This cover closes the rod end of a 140 mm bore air cylinder that moves a wafer chuck; it guides and seals a 35 mm chromed rod at up to 1.0 MPa and stops the piston, with up to 29.8 kN, 31 mm above the flange it stands on. From that flange face, a 70 mm bore runs down through the 19 mm flange and an 18 mm pedestal plate and must centre the cylinder in both, while a barrel of 140 mm inside and 150 mm outside diameter is clamped on at 25 mm. Over the last 22 mm of travel a 45 mm sleeve, 26.5 mm long under the piston, must shut the exhaust to an R 1/4 fitting and leave only a path past an 8 mm needle in an M12 x 1 gland, a quarter turn away; 120 are needed a year.

Guiding, sealing and centring all share one axis, so I turn the cover from 6061-T6 bar and cut the bore and its seats in one chucking. The 69.9 mm boss is 29 mm long: it passes through the flange and enters the pedestal plate by 10 mm, so one diameter centres both.

The piston lands on the spigot's rim, outside a 126 mm relief. That leaves about 2,600 mm², and 29,800 / 2,600 = 11 MPa. The relief is 1 mm deep and lets return air spread under the piston at once.

The 48 mm pocket is 27 mm deep, 0.5 mm more than the sleeve needs. The return port opens into it behind the cushion seal's groove, so the entering sleeve cuts the port off. A 3 mm hole from the end face then leads the trapped air to the needle. A 20 mm well sinks the gland and its lock nut below the outside. Below the bush seat come grooves for the rod seal and an open-mouthed one for the wiper.

The part in build123d (millimetres):

```python
"""Rod cover."""

from math import radians, tan
from build123d import *

EDGE, CHAMFER = 0.5, 1
BORE = 140
BARREL_D = 150
COVER_H = 25
SPIGOT_D, SPIGOT_H, RELIEF_D, RELIEF_H = BORE - 0.08, 6, 126, 1  # air spreads in the relief
GASKET, GASKET_W, GASKET_AT = (137, 2), 2.65, 3.4
BOSS_D, BOSS_H = 70, 29  # centres the cylinder in flange and pedestal
ROD = 35
ROD_HOLE = 35.4
BUSH_D = 41
BUSH_H = 12
CUP_GROOVE = (45, -18, 8)
WIPER_GROOVE = (43, -27.5, 5)
WIPER_MOUTH = (39.5, -BOSS_H, 3)
POCKET_D = 48
POCKET_H = 27
CUSHION_SEAL_D, CUSHION_SEAL_H, CUSHION_SEAL_AT = 55, 5, 2.5
NEEDLE_Z, NEEDLE_WELL_D, NEEDLE_WELL_H = 12.5, 20, 13
GLAND_TAP = (12, 1, 25, 28)
NEEDLE_BORE, NEEDLE_MOUTH, NEEDLE_SEAT_D, NEEDLE_SEAT_R = 8, 9.4, 5, 31
BYPASS_D = 3
BYPASS_R = 34
PORT = (13.16, 1.337, 11, 14)
PORT_Z = 8.5
DUCT_D = 8
BARREL_R = BARREL_D / 2
UP = (Align.CENTER, Align.CENTER, Align.MIN)


def shaft(d, z0, z1, low=EDGE, high=EDGE):
    """One diameter with a chamfer at each end; 0 leaves that end square."""
    return list(dict.fromkeys([(d - 2 * low, z0), (d, z0 + low), (d, z1 - high), (d - 2 * high, z1)]))


def bore(d, z0, z1, low=EDGE, high=EDGE):
    return [(2 * d - x, z) for x, z in shaft(d, z0, z1, low, high)]


def body_and_spigot(h):
    return shaft(BARREL_D, 0, h, 0, 0) + shaft(SPIGOT_D, h, h + SPIGOT_H, 0)


def upper_relief(h):
    return bore(RELIEF_D, h + SPIGOT_H - RELIEF_H, h + SPIGOT_H, 0, 0)


def gasket_groove(z):
    return GASKET[0], z - GASKET_W / 2, GASKET_W


FLOOR = SPIGOT_H - RELIEF_H  # from a barrel seat to the relief's floor
COVER_BUSH_Z = COVER_H + SPIGOT_H - POCKET_H - BUSH_H
COVER_OUT = shaft(BOSS_D - 0.1, -BOSS_H, 0, CHAMFER, 0) + body_and_spigot(COVER_H)
COVER_IN = (bore(ROD_HOLE, -BOSS_H, COVER_BUSH_Z, 0, 0) + bore(BUSH_D, COVER_BUSH_Z, COVER_BUSH_Z + BUSH_H, 0)
            + bore(POCKET_D, COVER_BUSH_Z + BUSH_H, COVER_H + FLOOR, 0) + upper_relief(COVER_H))
COVER_GROOVES = [(CUSHION_SEAL_D, COVER_H + SPIGOT_H - CUSHION_SEAL_AT - CUSHION_SEAL_H, CUSHION_SEAL_H), CUP_GROOVE, WIPER_GROOVE, WIPER_MOUTH]
NEEDLE_LEAD = NEEDLE_MOUTH / 2 / tan(radians(30))


def revolved(points, mode=Mode.ADD):
    with BuildSketch(Plane.XZ) as section:
        with BuildLine():
            Polyline([(d / 2, z) for d, z in points], close=True)
        make_face()
    revolve(section.sketch, Axis.Z, mode=mode)


def turned(outline, mode=Mode.ADD):
    revolved([(0, outline[0][1]), *outline, (0, outline[-1][1])], mode)


def bored(outline):
    turned(outline, Mode.SUBTRACT)


def grooved(from_d, *grooves):
    for d, z, w in grooves:
        revolved([(from_d, z), (d, z), (d, z + w), (from_d, z + w)], Mode.SUBTRACT)


def underneath(points, z=0):
    return Locations([Pos(x, y, z) * Rot(180, 0, 0) for x, y in points])


def radial(angle, z, r=BARREL_R):
    """A place on the side of the cylinder: its z points outward, its x down."""
    return Rot(0, 0, angle) * Pos(r, 0, z) * Rot(0, 90, 0)


def drilled(d, depth):
    Cylinder(d / 2, depth, align=(Align.CENTER, Align.CENTER, Align.MAX), mode=Mode.SUBTRACT)


def tapped(d, pitch, thread_depth, drill_depth):
    drilled(d, thread_depth)
    drilled(round(d - pitch, 1), drill_depth)


def port_to_pocket(angle, z):
    with Locations(radial(angle, z)):
        tapped(*PORT)
        drilled(DUCT_D, BARREL_R - POCKET_D / 2 + 1)


def needle_valve(z, face_z):
    with Locations(radial(180, z)):
        drilled(NEEDLE_WELL_D, NEEDLE_WELL_H)
        tapped(*GLAND_TAP)
        with underneath([(0, 0)], -GLAND_TAP[3]):  # lead-in for the O-ring
            Cone(NEEDLE_MOUTH / 2, 0, NEEDLE_LEAD, align=UP, mode=Mode.SUBTRACT)
        drilled(NEEDLE_BORE, BARREL_R - NEEDLE_SEAT_R)
        drilled(NEEDLE_SEAT_D, BARREL_R - POCKET_D / 2 + 1)
    with Locations((-BYPASS_R, 0, (z + face_z) / 2)):
        Cylinder(BYPASS_D / 2, abs(face_z - z), mode=Mode.SUBTRACT)


with BuildPart() as cover:
    turned(COVER_OUT)
    bored(COVER_IN)
    grooved(BORE, gasket_groove(COVER_H + GASKET_AT))
    grooved(ROD, *COVER_GROOVES)
    port_to_pocket(90, COVER_H - PORT_Z)  # return port
    needle_valve(COVER_H - NEEDLE_Z, COVER_H + SPIGOT_H)

result = cover.part
```
